A servo motor is bolted to a thin aluminium lid and must slide 1.5 mm either way to tension its belt. This part takes the motor screws on the hidden side, where no spanner reaches. Two are used per motor, 720 a year.

- Each serves two M5 × 16 screws, 49.5 mm apart, in a line along the sliding direction. The screws come through 6 mm of motor flange and 5 mm of lid.
- The part lies in a recess in the lid's underside, 70 mm along the slide, 59.5 mm across and 4 mm deep, with corners of 6.5 mm radius. The screw lines are 24.75 mm either side of the recess's middle.
- It must not turn while the screws are tightened.
- The belt runs below: nothing may reach more than 8 mm from the recess's floor.
- The motor's peak torque is 3.81 N m; the belt pulls its shaft with 180 N.

Two loose nuts would each need holding, so one bar carries both threads. I cut it by laser from 6.35 mm S235 plate, then drill and tap it in a jig and zinc plate it.

The screws have 16 − 6 − 5 = 5 mm left for the thread, so they end inside the bar and cannot touch the belt. The bar itself stays within the 8 mm allowed.

It is 62 mm long, which leaves 4 mm at each end of the recess for the 1.5 mm of slide. At 9 mm wide, its edge lies 29.75 − 24.75 − 4.5 = 0.5 mm from the recess's side wall. With one screw in, the bar meets that wall within 0.6° if its far end swings outward. Under one of the two screws it swings inward, and then it turns about 17° before its short end touches. So start both screws by hand before tightening either: the lid's slots, 5.5 mm wide, then keep the screws in line, and the bar with them. Fully rounded ends keep it out of the recess's corner radii.

CAD program (build123d, mm):

```python
"""Nut bar. Takes two motor screws, and slides with them in the lid's recess."""

from math import cos, radians
from build123d import *

MOTOR_CIRCLE = 70
MOTOR_HALF = MOTOR_CIRCLE / 2 * cos(radians(45))
NUT_BAR_L, NUT_BAR_W, NUT_BAR_T = 62, 9, 6.35
DOWN = (Align.CENTER, Align.CENTER, Align.MAX)


def sink(d, depth, lead_in=0):
    """A flat-bottomed hole into -z at the current locations."""
    Cylinder(d / 2, depth, align=DOWN, mode=Mode.SUBTRACT)
    if lead_in:
        Cone(d / 2, d / 2 + lead_in, lead_in, align=DOWN, mode=Mode.SUBTRACT)


def above(z, points=((0, 0),)):
    return [Pos(x, y, z) for x, y in points]


def nut_bar_outline():
    with BuildSketch(mode=Mode.PRIVATE) as bar:
        SlotOverall(NUT_BAR_L, NUT_BAR_W)
    return bar.sketch


NUT_BAR_HOLES = [(-MOTOR_HALF, 0), (MOTOR_HALF, 0)]

with BuildPart() as bar:
    extrude(nut_bar_outline(), NUT_BAR_T)
    with Locations(*above(NUT_BAR_T, NUT_BAR_HOLES)):
        sink(5, NUT_BAR_T)

result = bar.part
```
